Between the foot of a prosthetic ankle and its housing there is a gap on the shaft. Fill it, so that the foot can't wander sideways.

From the outer face of a steel gear fixed to the foot, it is 7.9 mm to the housing's cheek. Leave 0.3 to 0.5 mm free, because a tight stack would pinch the foot between the housing's cheeks. The shaft is 14.97 mm, and the cheek's hole round it 17 mm. The gear's bore is 17.05 mm and open to a depth of 1 mm. A screw head 5.7 mm across stands on the gear, 13 mm from the axis.

The part goes on before the shaft does, and must stay centred by itself until the shaft is pushed through. It rubs on painted aluminium and steel, wet, by some 16° at each step, under light side loads only. Yearly need: 200.

Light loads and wet rubbing without grease suit acetal, which slides on paint and steel without scoring them. A plain ring is turned from rod, bored, reamed and parted in one chucking.

The body is 7.5 mm long and leaves 0.4 mm to the cheek. Its outside is 19.5 mm: the screw head comes to 10.15 mm from the axis, so 0.4 mm stays free. Round the cheek's 17 mm hole this leaves a rim 1.25 mm wide to bear on, enough for light side loads. The bore of 15.2 mm runs loose on the shaft.

To hold itself before the shaft arrives, the ring has a short spigot of 16.9 mm that enters the gear's bore. It is 0.8 mm long, so it doesn't touch the bottom of the 1 mm recess, and the shoulder seats on the gear's face.

CAD program (FreeCAD, mm):

```python
"""Shaft spacer. z = 0 lies on the sector gear, whose bore centres the spigot until the shaft is in."""

import FreeCAD as App
import Part
from FreeCAD import Vector

WIDTH = 69
CHEEK = 8.5
SIDE = WIDTH / 2
CARRIER_Y = 5
CARRIER_W = 20
FORK_T = 8
BUSH_WALL = 1
END_PLAY = 0.1
FORK_GAP = CARRIER_W + 2 * (BUSH_WALL + END_PLAY)
BRACKET_W = FORK_GAP + 2 * FORK_T
LATERAL_FACE = CARRIER_Y - BRACKET_W / 2
RING_BORE = 15.2
CHEEK_PLAY = 0.4
SPACER_D, SPACER_SPIGOT, SPACER_SPIGOT_L = 19.5, 16.9, 0.8
SECTOR_T = 4
SPACER_L = SIDE - CHEEK - CHEEK_PLAY + LATERAL_FACE - SECTOR_T

spacer = Part.makeCylinder(SPACER_D / 2, SPACER_L)
spigot = Part.makeCylinder(SPACER_SPIGOT / 2, SPACER_SPIGOT_L, Vector(0, 0, -SPACER_SPIGOT_L))
bore = Part.makeCylinder(RING_BORE / 2, SPACER_L + SPACER_SPIGOT_L + 2, Vector(0, 0, -SPACER_SPIGOT_L - 1))
spacer = spacer.fuse(spigot).cut(bore).removeSplitter()

result = spacer
Part.show(result)
```
